Two of these walls, facing each other, form the column that carries a robot arm above its carriage.

Datum: x from the column's middle, z from the top of its lower end plate.
- End plates: both 300 wide (x) and 426 deep, 591 apart, of mild steel. The walls are welded between them and stay within their outline.
- Front and rear stay open for a 118 mm wide cable chain and for tools, at least 150 clear.
- Removable panels close them, with M4 screws at x 112, z 38.5, 300.5 and 566.5. A motor hood at the rear uses x 128, z 60.5 and 220.5.
- Load: 1.5 kN m of tipping to either side, reversing with each swing of the arm.
- Painted, indoors.
- 120 a year.

Each wall is a channel: a web along the full 426 and a 55 mm flange at front and rear. The webs stand at the outer edges of the end plates, where they resist sideways tipping best. Two of them with their flanges have a second moment of area near 8.7 × 10⁷ mm⁴, so 1.5 kN m gives only about 2.6 MPa. Low stress suits welds that see reversing load.

The flanges leave 190 open between them and give the panels their seats. Thickness follows from the screws: 4 mm gives M4 nearly six turns, so no nuts or inserts are needed.

S235 sheet is laser-cut and folded with an inner radius of 4, which is cheaper than welding up corners. Front and rear flanges have the same holes, so one part serves left and right when it is turned round. Threads are cut after the column is welded.

The part in FreeCAD (millimetres):

```python
"""Pedestal wall. Its y stands upright in the pedestal; y = 0 is at half its height, 295.5 above the top of the lower end plate.
The heights among the constants count from the floor, 189.5 below the top of that plate."""

import FreeCAD as App
import Part
from FreeCAD import Vector

DECK_Z = 156
DECK_T = 19
DECK_TOP = DECK_Z + DECK_T
PED_W, PED_L, PED_TOP, PED_T, PED_FLANGE = 300, 426, 800, 4, 55
PED_FOOT_T = 14.5
PED_HEAD_T = 19.5
PED_Z = DECK_TOP + PED_FOOT_T
PED_H = PED_TOP - PED_HEAD_T - PED_Z
PANEL_SCREW_X = 112
PANEL_SCREW_ZS = (228, 490, 756)
HOOD_W = 230
HOOD_FLANGE = 26
HOOD_SCREW_ZS = (250, 410)
THREAD_D = 4


def block(inset, radius):
    """The wall's outline as a full block, inset from the outside, with its two upright edges at +x rounded."""
    box = Part.makeBox(PED_FLANGE - inset, PED_H, PED_L - 2 * inset, Vector(PED_W / 2 - PED_FLANGE, -PED_H / 2, -PED_L / 2 + inset))
    edges = [e for e in box.Edges if e.BoundBox.YLength > PED_H / 2 and e.CenterOfMass.x > PED_W / 2 - inset - 0.01]
    return box.makeFillet(radius, edges)


HOOD_SCREW_X = (HOOD_W + HOOD_FLANGE) / 2
WALL_HOLES = [(x, z - PED_Z - PED_H / 2) for x, zs in ((PANEL_SCREW_X, PANEL_SCREW_ZS), (HOOD_SCREW_X, HOOD_SCREW_ZS)) for z in zs]

sheet = block(0, 2 * PED_T).cut(block(PED_T, PED_T))
holes = [Part.makeCylinder(THREAD_D / 2, PED_L + 2, Vector(x, y, -PED_L / 2 - 1)) for x, y in WALL_HOLES]

result = sheet.cut(holes)
Part.show(result)
```
